Four brass blades connect a drone's plug-in battery to the circuit board above; the outer two carry up to 9.2 A. They need a body that keeps them in place. Datum: ground z 0, drone's centre, nose toward −y; mm.
- Blades: 0.46 thick, at x ±1.25 and ±3.75. Upright legs at y −27.3 to −24.7 run from z 12 to the board's underside at z 24.6, where they are soldered after this part is on. Feet, z 12 to 14.6, point rearward to y −18.5 and stay bare at their ends.
- The battery's nose stops at y −23.5. As it goes in, it pushes the feet forward; allow 10 N in all.
- The cover below offers a post at (0, −30): top z 10.9, hole 2.2 wide down to z 9.0.
- Wiring lies beyond y −31.5.
- 60,000 a year.

The blades must keep their 2.5 mm pitch while they are soldered, and insulation must lie between them. So I mould the holder round them in glass-filled PA6, which is stiff and stands the heat of soldering better than ABS.

The push acts about 11 mm under the board: 10 N x 11.3 mm = 113 N mm, which the solder joints alone would have to bear. A 2 mm peg therefore goes into the post's hole, with 0.1 mm of play all round. It sits on a short rib that runs forward from the block and lies low, near the line of the push.

The block is 9.9 mm wide and 4.5 mm deep, with 0.95 mm of plastic outside the blades. That puts its rear face 0.25 mm clear of the battery's nose. It reaches up to the board. It is widest at z 13.3, halfway up the feet, and tapers both ways from there, so the mould parts on the feet and can shut round them.

CAD program (build123d, mm):

```python
"""Blade holder. Moulded round the four blades. They are soldered in the flight board at its top, and its peg stands in the cover."""

import math
from build123d import *

DRAFT = 0.7
LEAD_IN = 0.3
PEG_D = 1.5
BOARD_T = 0.8
FLIGHT_Z = 24.6
CONTACT_PITCH, CONTACT_Y, CONTACT_T, CONTACT_WIDTH, CONTACT_Z, CONTACT_END = 2.5, -26, 0.46, 2.6, 12, -18.5  # battery blades
CONTACTS = [CONTACT_PITCH * (1.5 - k) for k in range(4)]  # x of plus, the thermistor's two, and minus
HOLDER_WALL, HOLDER_Z, HOLDER_PEG, HOLDER_PEG_D = 0.95, 11.1, -30, 2  # the blades' holder, and its peg in the cover


def oblong(x0, x1, y0, y1, radius=0):
    return [(x0, y0, radius), (x1, y0, radius), (x1, y1, radius), (x0, y1, radius)]


def outline(corners, z=0.0, inset=0.0):
    """A face at height z through anticlockwise corners (x, y, radius), moved in by inset."""
    points, edges, ends = [Vector(x, y, z) for x, y, _ in corners], [], []
    for k, point in enumerate(points):
        come, go = (point - points[k - 1]).normalized(), (points[(k + 1) % len(points)] - point).normalized()
        turn = math.atan2(come.cross(go).Z, come.dot(go))
        point += Vector(0, 0, 1).cross(come + go) * (inset / (1 + come.dot(go)))
        radius = corners[k][2] and max(corners[k][2] - math.copysign(1, turn) * inset, 0.2)
        run = radius * math.tan(abs(turn) / 2)
        ends.append((point - come * run, come, point + go * run))
    for k, (start, come, end) in enumerate(ends):
        if corners[k][2]:
            edges.append(Edge.make_tangent_arc(start, come, end))
        edges.append(Edge.make_line(end, ends[(k + 1) % len(ends)][0]))
    return Face(Wire(edges))


def lean(height, angle=DRAFT):
    return abs(height) * math.tan(math.radians(angle))


def stepped(corners, *levels):
    """A solid through one outline at several (z, inset)."""
    return Solid.make_loft([outline(corners, z, inset).outer_wire() for z, inset in levels], ruled=True)


def polygon(points):
    return Face(Wire.make_polygon(points))


def turned(profile):
    """A solid of revolution about z through (radius, z)."""
    return Solid.revolve(polygon([(r, 0, z) for r, z in profile]), 360, Axis.Z)


def peg(x, y, foot, tip, d=PEG_D):
    """A peg with a lead-in at its tip."""
    r, way = d / 2, math.copysign(LEAD_IN, tip - foot)
    return Pos(x, y) * turned([(0, foot), (r, foot), (r, tip - way), (r - LEAD_IN, tip), (0, tip)])


def prism(plane, points, half):
    """A solid through points (u, v) of a plane, to both sides of it."""
    return Solid.extrude(plane.offset(-half) * polygon(points), plane.z_dir * 2 * half)


def battery_blade_corners():
    """The flat blade: its leg is soldered through the flight board and its foot enters the battery."""
    y0, y1, top = CONTACT_Y - CONTACT_WIDTH / 2, CONTACT_Y + CONTACT_WIDTH / 2, CONTACT_Z + CONTACT_WIDTH
    tab0, tab1, tip = y0 + 0.5, y1 - 0.5, FLIGHT_Z + BOARD_T + 0.8
    return [(y0, CONTACT_Z, 1), (CONTACT_END, CONTACT_Z, 1), (CONTACT_END, top, 1), (y1, top, 0.6), (y1, FLIGHT_Z, 0.24), (tab1, FLIGHT_Z, 0),
            (tab1, tip, 0.4), (tab0, tip, 0.4), (tab0, FLIGHT_Z, 0), (y0, FLIGHT_Z, 0.24)]


BLADE_SEATS = [Pos(x - CONTACT_T / 2, 0, 0) * Plane.YZ.location for x in CONTACTS]

half, depth, widest = CONTACTS[0] + CONTACT_T / 2 + HOLDER_WALL, CONTACT_WIDTH / 2 + HOLDER_WALL, CONTACT_Z + CONTACT_WIDTH / 2
plan = oblong(-half, half, CONTACT_Y - depth, CONTACT_Y + depth, 0.5)
with BuildPart() as holder:
    add(stepped(plan, (HOLDER_Z, lean(widest - HOLDER_Z)), (widest, 0), (FLIGHT_Z, lean(FLIGHT_Z - widest))))
    front, back = HOLDER_PEG - HOLDER_PEG_D / 2 - 0.1, CONTACT_Y - depth + 0.5
    rib = prism(Plane.YZ, [(front, HOLDER_Z), (back, HOLDER_Z), (back, widest + 5), (front, widest + 0.6)], 2)
    add(rib & stepped(oblong(-1.1, 1.1, front - 1, back + 1), (HOLDER_Z, 0.03), (widest, 0), (widest + 5, 0.07)))
    add(peg(0, HOLDER_PEG, HOLDER_Z, HOLDER_Z - 1.9, HOLDER_PEG_D))
    add([seat * Solid.extrude(outline(battery_blade_corners()), (0, 0, CONTACT_T)) for seat in BLADE_SEATS], mode=Mode.SUBTRACT)

result = holder.part
```
